- Fixed pivot for the idler sheave that returns a camera dolly's tow rope.
- Datum: the top of a sliding block, which has a 15 mm recess, 4.5 mm deep, with an M10 thread below it.
- Two stacked bearings, 15 × 32 × 9 mm, start 3.5 mm above the datum. Only their outer rings turn.
- A 19 mm washer and an M10 screw close the stack from above.
- Rope pull: 1640 N sideways, 13 mm above the datum, always in the same direction.
- Damp, muddy surroundings.
- Needed: 12 a year.

The rope tries to tip the post with 1640 N × 13 mm = 21 N m. A 19 mm collar sits on the block, so the post can't tip while the central screw clamps with more than 21 N m / 9.5 mm = 2.2 kN.

Below the collar a 4 mm spigot centres the post in its recess without touching the floor. Above it, the 14.99 mm journal lets the stationary inner rings slide on by hand. It ends 0.2 mm below the top of the bearings, so the washer clamps the rings and not the post.

The 10.5 mm bore passes the M10 screw and leaves a 2.2 mm wall. Bending just above the collar is about 62 N/mm², which stainless steel carries easily, and it won't rust under the bearings. All the diameters share one axis, so the post is turned.

CAD program (CadQuery, mm):

```python
"""Sheave post."""

import cadquery as cq

TIE_T = 10
ROPE_Z = 57
STATION_T = 12
STATION_Z = TIE_T + STATION_T
SLIDE = (60, 140, 21)
SLIDE_Z = STATION_Z + 1
WHEEL_W = 24
BEARING = (15, 32, 9)  # 6002: bore, outside, width
JOURNAL = 14.99
HUB_SHOULDER = 2.5


def half_section(*points):
    """Half of a round piece's section, as (radius, z)."""
    return cq.Workplane("XZ").polyline(points).close()


SLIDE_TOP = SLIDE_Z + SLIDE[2]
RETURN_BEARING_Z = ROPE_Z - WHEEL_W / 2 + HUB_SHOULDER

r, collar = JOURNAL / 2, RETURN_BEARING_Z - SLIDE_TOP
top = collar + 2 * BEARING[2] - 0.2
post = half_section(
    (5.25, -4),
    (r - 0.5, -4),
    (r - 0.02, -3.5),
    (r - 0.02, 0),
    (9.5, 0),
    (9.5, collar),
    (r, collar),
    (r, top - 0.5),
    (r - 0.5, top),
    (5.25, top),
).revolve(360, (0, 0, 0), (0, 1, 0))

result = post
```
